- Connects one end of an AA cell to a soldered lead in a toy's battery bay.
- Datum: the corner where bay floor meets end wall, on the cell's centre line. Millimetres.
- Cell: 14.3 across, its end 2.0 from the wall, axis 8.65 above the floor, underside 1.5 above the floor. Children push it in from above.
- Floor: a plastic peg 1.8 across, 4.45 from the wall. A hole for the 0.9 lead lies 4.2 to one side of the peg.
- The next cell's centre line is 14.6 away.
- Current 0.5 A running, 1.1 A at stall.
- Must keep its pressure through many cell changes and not rust in a damp toy box.
- Two per toy, 200,000 yearly.

A single strip can be foot, spring and terminal, so I stamp it from 0.25 mm spring steel, 4.5 wide, with nickel plating against rust and for soldering.

The foot is 6 mm long and lies under the cell. A 2.0 hole takes the floor's peg, whose end is then melted over; the 1.5 mm below the cell leaves room for that. The lead is soldered beside it.

At the wall the strip turns up through 104 degrees on a 1 mm inside radius. With a cell in place it therefore leans 14 degrees toward the cell, while the back of the bend rests on the wall. A straight 7.3 mm brings the knee to the height of the cell's axis, where either pole can meet it. There it bends back 35 degrees into a 2.5 mm lip, so a cell pushed in from above slides past and doesn't catch the edge.

With about 8 mm free, the finger's stiffness is 200,000 x 4.5 x 0.25³ / (4 x 8³) = 7 N/mm, so the 5 degrees that it leans further when free, 0.7 mm, press with about 5 N. The program draws the finger as a cell holds it, so the strip must leave the tool with its first bend at 109 degrees. Left at 104, its knee would stand only 0.08 mm into the cell's place and press with 0.08 x 7 = 0.6 N.

The part in build123d (millimetres):

```python
"""AA end contact, drawn as a cell holds it; free, its first bend is 109 degrees.

The origin is the foot's free end, on the bay's floor and the cell's centre line. x runs to the end wall, at x = 7.25, and z up from the floor.
"""

import math
from dataclasses import dataclass
from build123d import *

X = Vector(1, 0, 0)
CELL_GAP = 0.3
CONTACT_T, CONTACT_W, CONTACT_FOOT, CONTACT_R, CONTACT_BENDS, CONTACT_LIP = 0.25, 4.5, 6, 1, (104, -35), 2.5
CONTACT_HOLE_D = 2
CONTACT_PEG_AT = 2.8
LEAD_ASIDE = 4.2
DOOR_EAR = 4.6


@dataclass(frozen=True)
class Bay:
    cell_d: float
    cell_l: float
    nub_d: float
    lift: float  # of the cells above the floor, which gives the contacts their length
    room: float  # at each end of a cell: a little less than a contact's knee stands out
    z: float  # of the middle cell
    face: float  # y of the door's seat
    ear_z: float  # of the door's hook and screw

    pitch = property(lambda bay: bay.cell_d + CELL_GAP)
    half = property(lambda bay: bay.cell_l / 2 + bay.room)
    floor = property(lambda bay: bay.face - bay.cell_d - bay.lift - 0.4)
    axis = property(lambda bay: bay.floor + bay.lift + bay.cell_d / 2)
    outline = property(lambda bay: oblong(-bay.half, bay.half, bay.z - 1.5 * bay.pitch, bay.z + 1.5 * bay.pitch))
    screw = property(lambda bay: (bay.half + DOOR_EAR, bay.ear_z))
    hook = property(lambda bay: -bay.half - 5.1)
    peg_x = property(lambda bay: bay.half - CONTACT_FOOT - CONTACT_R - CONTACT_T + CONTACT_PEG_AT)
    rows = property(lambda bay: [bay.z + k * bay.pitch for k in (-1, 0, 1)])
    pegs = property(lambda bay: [(s * bay.peg_x, z) for s in (-1, 1) for z in bay.rows])

    def lead_hole(self, side, row):
        return side * self.peg_x, self.z + row * (self.pitch - LEAD_ASIDE)


AA_BAY = Bay(14.3, 50.3, 5.1, 1.5, 2, 194.6, 28.4, 199)  # three IEC LR6 cells


def oblong(u0, u1, z0, z1):
    return [(u0, z0), (u1, z0), (u1, z1), (u0, z1)]


def contact_leg(bay):
    """The straight length that brings a contact's knee to the cell's axis."""
    lean, middle = math.radians(CONTACT_BENDS[0]), CONTACT_R + CONTACT_T / 2
    return round((bay.axis - bay.floor - CONTACT_T / 2 - middle * (1 - math.cos(lean))) / math.sin(lean), 1)


bay = AA_BAY
fingers = 1

at, way, edges = Vector(0, 0, CONTACT_T / 2), X, []
for length, bend in zip((CONTACT_FOOT, contact_leg(bay), CONTACT_LIP), (*CONTACT_BENDS, 0)):
    edges.append(Edge.make_line(at, at := at + way * length))
    if bend:
        pivot = at + way.rotate(Axis.Y, -math.copysign(90, bend)) * (CONTACT_R + CONTACT_T / 2)
        edges.append(Edge.make_tangent_arc(at, way, at := pivot + (at - pivot).rotate(Axis.Y, -bend)))
        way = way.rotate(Axis.Y, -bend)
rows = [(k - (fingers - 1) / 2) * bay.pitch for k in range(fingers)]
with BuildPart() as leaf:
    with BuildSketch(Plane.YZ) as section_:
        with Locations((0, CONTACT_T / 2)):
            Rectangle(CONTACT_W, CONTACT_T)
    finger = sweep(section_.sketch, Wire(edges), mode=Mode.PRIVATE)
    with Locations(*[(0, y, 0) for y in rows]):
        add(finger)
    Box(CONTACT_FOOT - 1, rows[-1] - rows[0] + CONTACT_W, CONTACT_T, align=(Align.MIN, Align.CENTER, Align.MIN))
    with Locations(*[(CONTACT_PEG_AT, y, 0) for y in rows]):
        Hole(CONTACT_HOLE_D / 2)

result = leaf.part
```
